Job: carry two folding propeller blades on top of a drone motor. Datum: the motor bell's top face, on the shaft's axis.

The bell is 47 mm across. Twelve slots in its rim, from radius 17 outward, act as a fan. They draw the motor's cooling air from a ring-shaped hollow in the bell's top, from radius 10 to 17. Slots and hollow need a roof. The 4 mm shaft stands 4.5 mm proud. Two M3 threads in the bell lie at (0, ±6.5); their screws come down through a strap that sits on top of this part.

The blades pivot at (±21, 0). Each turns on a 5 mm bush round an M3 screw that is threaded into this part. The blade's root is 12 mm across and 3.6 mm thick, and lies on a 10 mm washer 0.5 mm thick.

At 7,000 rpm each blade pulls outward with 590 N, which the strap is meant to share. It runs outdoors, and balance matters. Yearly need: 2,400.

The two blades pull against each other, so the part is first of all a tie bar. Aluminium 6061, milled from flat bar, gives it strength and takes the pivot threads.

The bar is 5.5 mm thick and tapers from 21 mm wide at the middle to 12 mm at the blade roots. Two 8 mm holes at (±8.5, 0) would lighten it by 1.5 g, but they would reach out to radius 12.5, 2.5 mm into the bell's hollow. Through them and the like holes in the strap, the fan would draw in outside air that never cooled the windings, by an opening of some 15 mm² at each. So the bar stays solid there and closes the strap's holes from below. The bar is weakest beside the pivots, where some 48 mm² of it is left. If the strap took nothing, 590 N would make 12 MPa of plain tension there. But the blade pulls at the middle of its root, 5.1 mm above the middle of this section, and that bending of 3,000 N·mm adds some 75 MPa. Together they make nearly 90 MPa, still well below the 240 MPa at which 6061-T6 yields.

Each bush sits in a pocket 5 mm across and 1 mm deep. The pocket's wall takes the side load, and the M3 thread below it only clamps.

A disc 1.2 mm thick and 47 mm across surrounds the bar and roofs the fan's slots. It needs no more thickness, as it carries little load. The shaft passes through a 4.1 mm hole. Everything is symmetric about the axis, for balance.

CAD program (CadQuery, mm):

```python
"""Blade holder."""

import math
import cadquery as cq


def sin(degrees):
    return math.sin(math.radians(degrees))


def cos(degrees):
    return math.cos(math.radians(degrees))


CLEAR_M3 = 3.4
MOTOR_D = 47
SHAFT_D = 4
BLADE_PIVOT = 21
ROOT_R = 6
HOLDER_DISC = 1.2
HOLDER_THICK = 5.5
STRAP_R = 10.5
HOLDER_SCREWS = [(0, 6.5), (0, -6.5)]
BLADE_BUSH = 5
BUSH_SINK = 1

PIVOTS = [(BLADE_PIVOT, 0), (-BLADE_PIVOT, 0)]
DISC_R = MOTOR_D / 2
DISC_FILLET = 3.5
TIP = BLADE_PIVOT + ROOT_R


def root_point(degrees):
    """A point on the round about the right-hand blade pivot."""
    return BLADE_PIVOT + ROOT_R * cos(degrees), ROOT_R * sin(degrees)


# Centre of the fillet between the disc and a blade root
disc_reach = DISC_R + DISC_FILLET
root_reach = ROOT_R + DISC_FILLET
cx = (disc_reach**2 - root_reach**2 + BLADE_PIVOT**2) / (2 * BLADE_PIVOT)
cy = math.sqrt(disc_reach**2 - cx**2)

# Ends and middle of that fillet
ax, ay = cx * DISC_R / disc_reach, cy * DISC_R / disc_reach
join = math.degrees(math.atan2(cy, cx - BLADE_PIVOT))
bx, by = root_point(join)
dx, dy = (ax + bx) / 2 - cx, (ay + by) / 2 - cy
mx = cx + DISC_FILLET * dx / math.hypot(dx, dy)
my = cy + DISC_FILLET * dy / math.hypot(dx, dy)

disc = (
    cq.Workplane("XY")
    .moveTo(bx, -by)
    .threePointArc((TIP, 0), (bx, by))
    .threePointArc((mx, my), (ax, ay))
    .threePointArc((0, DISC_R), (-ax, ay))
    .threePointArc((-mx, my), (-bx, by))
    .threePointArc((-TIP, 0), (-bx, -by))
    .threePointArc((-mx, -my), (-ax, -ay))
    .threePointArc((0, -DISC_R), (ax, -ay))
    .threePointArc((mx, -my), (bx, -by))
    .close()
    .extrude(HOLDER_DISC)
)

# A round with tapering arms that end in smaller rounds
lean = math.degrees(math.acos((STRAP_R - ROOT_R) / BLADE_PIVOT))
sx, sy = STRAP_R * cos(lean), STRAP_R * sin(lean)
ex, ey = root_point(lean)
nx, ny = root_point((lean + join) / 2)

strap = (
    cq.Workplane("XY", origin=(0, 0, HOLDER_DISC))
    .moveTo(sx, sy)
    .lineTo(ex, ey)
    .threePointArc((nx, ny), (bx, by))
    .threePointArc((TIP, 0), (bx, -by))
    .threePointArc((nx, -ny), (ex, -ey))
    .lineTo(sx, -sy)
    .threePointArc((0, -STRAP_R), (-sx, -sy))
    .lineTo(-ex, -ey)
    .threePointArc((-nx, -ny), (-bx, -by))
    .threePointArc((-TIP, 0), (-bx, by))
    .threePointArc((-nx, ny), (-ex, ey))
    .lineTo(-sx, sy)
    .threePointArc((0, STRAP_R), (sx, sy))
    .close()
    .extrude(HOLDER_THICK - HOLDER_DISC)
)

shaft = cq.Workplane("XY").circle((SHAFT_D + 0.1) / 2).extrude(HOLDER_THICK)
screws = cq.Workplane("XY").pushPoints(HOLDER_SCREWS).circle(CLEAR_M3 / 2).extrude(HOLDER_THICK)
pivots = cq.Workplane("XY").pushPoints(PIVOTS).circle(3 / 2).extrude(HOLDER_THICK)
bushes = (
    cq.Workplane("XY", origin=(0, 0, HOLDER_THICK))
    .pushPoints(PIVOTS)
    .circle(BLADE_BUSH / 2)
    .extrude(-BUSH_SINK)
)

holder = disc.union(strap).cut(shaft).cut(screws).cut(pivots).cut(bushes)

result = holder
```
